This wheel turns the drive of a toy's gearbox through a right angle and passes it on. It runs free on a fixed-place 2 mm shaft. Datum: the point where the motor's axis crosses that shaft; y runs along the shaft.

- Room on the shaft: from a wall at y = -12.5 to another wheel at y = 0.1.
- Input: a ten-tooth pinion, module 0.5, 6.35 mm over its tips, on the motor's axis. Its teeth cover 7.8 to 12.8 mm from the shaft. Reduction 3.6.
- Output: a 40-tooth spur gear, centre 12.5 mm away, at y = -9.5 to -7. Reduction 4. In overload it moves 0.6 toward the datum.
- Opposite the motor, a pinion 9.35 mm across turns on the same axis, 4.5 to 7 mm from the shaft. Stay clear of it.
- Beside the wheel: a 3.6 mm spring around the output gear's shaft, from y = -7 to 4.3, and on the other side a 3.5 mm shaft, also 12.5 mm away, along the whole room. The rim may reach no further than 10.7 mm from its own shaft.

It runs at about 800 rpm and must bear the motor's stall, 13 mN m, in grease. Yearly need: 200,000.

Both gears belong on one piece, so no joint has to carry the torque between them. Acetal suits a wheel that runs on steel, and a mould forms crown and pinion together.

The crown has 36 teeth and the pinion ten. The pinion spans y = -12.3 to -6, so the output gear stays in mesh when it moves.

The web is the tight place. It is only 1 mm thick, from y = -6 to -5. That leaves 0.4 mm over the output gear at its highest, and 0.3 mm beside the tips of the opposite pinion. The toothed rim is 20.3 mm across and stands around that pinion. It passes the spring by 0.55 mm and the shaft on the other side by 0.6 mm.

A hub inside the crown lengthens the 2.1 mm bore to 12.2 mm. The long bore keeps the thin wheel from tilting under the force at its rim. The end faces leave 0.2 mm to the wall and to the next wheel.

The model, in CadQuery:

```python
"""Motor crown. First wheel; it runs free on the middle shaft. As on all the wheels, z is the gearbox's y."""

import math
import cadquery as cq


def polar(r, angle):
    return r * math.cos(math.radians(angle)), r * math.sin(math.radians(angle))


MODULE, PRESSURE_ANGLE, SHIFT = 0.5, 20, 0.35
PINION_BACKLASH, WHEEL_BACKLASH = 0.03, 0.11
PINION = 10
MOTOR_CROWN = 36
SHAFT_D = 2
SHAFT_PLAY = 0.1
SHAFT_BORE = SHAFT_D + SHAFT_PLAY
CASE_Y = 14
CASE_WALL = 1.5
HUB_END = CASE_Y - CASE_WALL - 0.2
MOTOR_CROWN_Y = (-6, -5)  # its web leaves the output gear room to move in overload


def turned(points):
    """A body of revolution about z through (radius, z) corners."""
    return cq.Workplane("XZ").polyline(points).close().revolve(360, (0, 0), (0, 1))


def bore(d, z0, z1, chamfer_by=0.25):
    """A hole along z with a lead-in at both mouths."""
    r, c = d / 2, chamfer_by
    return turned([(0, z0), (r + c, z0), (r, z0 + c), (r, z1 - c), (r + c, z1), (0, z1)])


def spur(teeth, z0, z1):
    """Involute teeth. A pinion is shifted out and has a tooth on +x; a wheel is shifted in and has a gap there."""
    shift, phase, backlash = (SHIFT, 0, PINION_BACKLASH) if teeth < 17 else (-SHIFT, 180 / teeth, WHEEL_BACKLASH)
    angle, r = math.radians(PRESSURE_ANGLE), MODULE * teeth / 2
    base, tip, root = r * math.cos(angle), r + MODULE * (1 + shift), r - MODULE * (1.25 - shift)
    involute = lambda a: math.tan(a) - a
    half = lambda at: math.degrees((math.pi / 2 + 2 * shift * math.tan(angle) - backlash / MODULE) / teeth + involute(angle) - involute(math.acos(min(base / at, 1))))
    start = max(base, root)
    profile = cq.Workplane("XY", origin=(0, 0, z0)).moveTo(*polar(root, phase - half(root)))
    for k in range(teeth):
        middle = phase + 360 * k / teeth
        up, down = ([polar(at, middle + way * half(at)) for at in (root, start, (start + tip) / 2, tip)] for way in (-1, 1))
        following = polar(root, middle + 360 / teeth - half(root))
        if start > root:
            profile = profile.lineTo(*up[1])
        profile = profile.threePointArc(up[2], up[3]).lineTo(*down[3]).threePointArc(down[2], down[1])
        if start > root:
            profile = profile.lineTo(*down[0])
        profile = profile.lineTo(*following)
    return profile.close().extrude(z1 - z0)


def crown(teeth, pinion, way, back):
    """A crown rim whose teeth face a pinion on the plane z = 0, from the side way."""
    r, datum = MODULE * teeth / 2, MODULE * (pinion / 2 + SHIFT)
    tip, root = way * (datum - 0.9 * MODULE), way * (datum + 1.3 * MODULE)
    tooth = (
        cq.Workplane("YZ")
        .workplane(offset=r - 0.3)
        .polyline([(-0.5, root + way * 0.05), (-0.14, tip), (0.14, tip), (0.5, root + way * 0.05)])
        .close()
        .extrude(1.3)
    )
    rim = turned([(r - 0.45, root), (r + 1.15, root), (r + 1.15, back), (r - 0.45, back)])
    for k in range(teeth):
        rim = rim.union(tooth.rotate((0, 0, 0), (0, 0, 1), 90 + (180 + 360 * k) / teeth))
    return rim


(low, high), r = MOTOR_CROWN_Y, MODULE * MOTOR_CROWN / 2 + 1.15
result = (
    crown(MOTOR_CROWN, PINION, -1, high)
    .union(turned([(0, low), (r, low), (r, high), (2.2, high), (2.1, -0.1), (0, -0.1)]))
    .union(spur(PINION, -HUB_END, low))
    .cut(bore(SHAFT_BORE, -HUB_END, -0.1))
)
```
